A hydraulic pull cylinder carries part of a robot arm's weight, and its rod is pulled with 28 to 36 kN all day, 52 kN at worst, and never pushed; 1,500 are made a year. Measured from the arm's pin, the eye's flat face lies at 78 mm with an M24×2 thread 33 mm deep, and a rubber bellows collar of 31.4 mm bore and 8 mm length sits against that face; the piston's near face lies at 480 mm, with a 30 mm bore 14 mm deep and then M24×2 up to 516 mm. The cylinder head has a bush and a lip seal for a 40 mm rod, comes within 142 mm of the pin and is slid on from the eye's end with the lip at 38.8 mm, and oil at 330 bar must not leak through the piston's thread.

The rod is only pulled, so buckling does not matter. The thinnest sections are the 21 mm reliefs beside the M24 threads. The one at the piston carries more than the rod's 52 kN, since oil also gets between the piston and the rod's shoulder, as far as the O-ring, and forces them apart with 33 N/mm² × 550 mm² = 18 kN. That makes 70 kN / 346 mm² = 202 MPa, well within 42CrMo4. Ground 40 mm bar, turned at both ends and hard-chromed, gives the seal its surface.

Both threads need a spanner's grip, but sharp flats would cut the seal as the head slides on. So I turn the last stretch before the eye down to 37 mm, below the lip's 38.8, and mill flats 32 mm across there. A 4 mm taper then lifts the lip onto the full diameter. All this stays outside the head, since the 40 mm part starts 114.5 mm from the pin.

Next to the eye a 32 mm neck holds the bellows collar. At the piston a 30 mm spigot, 13 mm long, centres it and has a groove for an O-ring and a back-up ring, which keep oil out of the thread.

The part in CadQuery (millimetres):

```python
"""Piston rod."""

import cadquery as cq

LEAD = 0.5
PLAY = 0.04  # of a pilot in a bored seat; taken off the shaft

CORD_DEPTH = 2.4


def spigot_section(d, length, way, start, groove):
    """Outer half section of a spigot from its shoulder to its chamfered end, with the O-ring's groove."""
    r, (near, far) = (d - PLAY) / 2, groove
    return [(radius, start + way * z) for radius, z in ((r, 0), (r, near), (d / 2 - CORD_DEPTH, near), (d / 2 - CORD_DEPTH, far), (r, far), (r, length - LEAD), (r - LEAD, length))]


ROD_D = 40
BACKED_GROOVE = (5, 10.5)
STUD = 24
STUD_L = 30
ROD_FRONT = -78
ROD_REAR = -480
PISTON_L = 36
COLLAR_D, COLLAR_L = 32, 8  # seat of the bellows, between a step in the rod and the rod eye
ROD_SPIGOT_D, ROD_SPIGOT_L = 30, 13  # centres the piston and seals its thread
FLATS_D, FLATS_L, FLATS = 37, 24, 32  # the spanner flats lie below the rod seal's lip
STUDS = ((ROD_REAR - ROD_SPIGOT_L, -1, PISTON_L - ROD_SPIGOT_L), (ROD_FRONT, 1, STUD_L))


def stud_section(z, way, length):
    return [(r, z + way * s) for r, s in ((10.5, 0), (10.5, 4), (STUD / 2, 4), (STUD / 2, length - 1.5), (STUD / 2 - 1.5, length), (0, length))]


ROD_STEP = ROD_FRONT - COLLAR_L - LEAD
ROD_SECTION = [
    *stud_section(*STUDS[0])[::-1],
    *spigot_section(ROD_SPIGOT_D, ROD_SPIGOT_L, -1, ROD_REAR, BACKED_GROOVE)[::-1],
    (ROD_D / 2 - 1, ROD_REAR),
    (ROD_D / 2, ROD_REAR + 3),
    (ROD_D / 2, ROD_STEP - FLATS_L - 4),
    (FLATS_D / 2, ROD_STEP - FLATS_L),
    (FLATS_D / 2, ROD_STEP),
    (COLLAR_D / 2, ROD_STEP),
    (COLLAR_D / 2, ROD_FRONT),
    *stud_section(*STUDS[1]),
]

rod = cq.Workplane("XZ").polyline(ROD_SECTION).close().revolve(360, (0, 0), (0, 1))

# spanner flat
flat = (
    cq.Workplane("YZ", origin=(FLATS / 2, 0, ROD_STEP - FLATS_L / 2))
    .slot2D(24 + 18, 18)
    .extrude(3)
)

result = rod.cut(flat).cut(flat.mirror("YZ"))
```
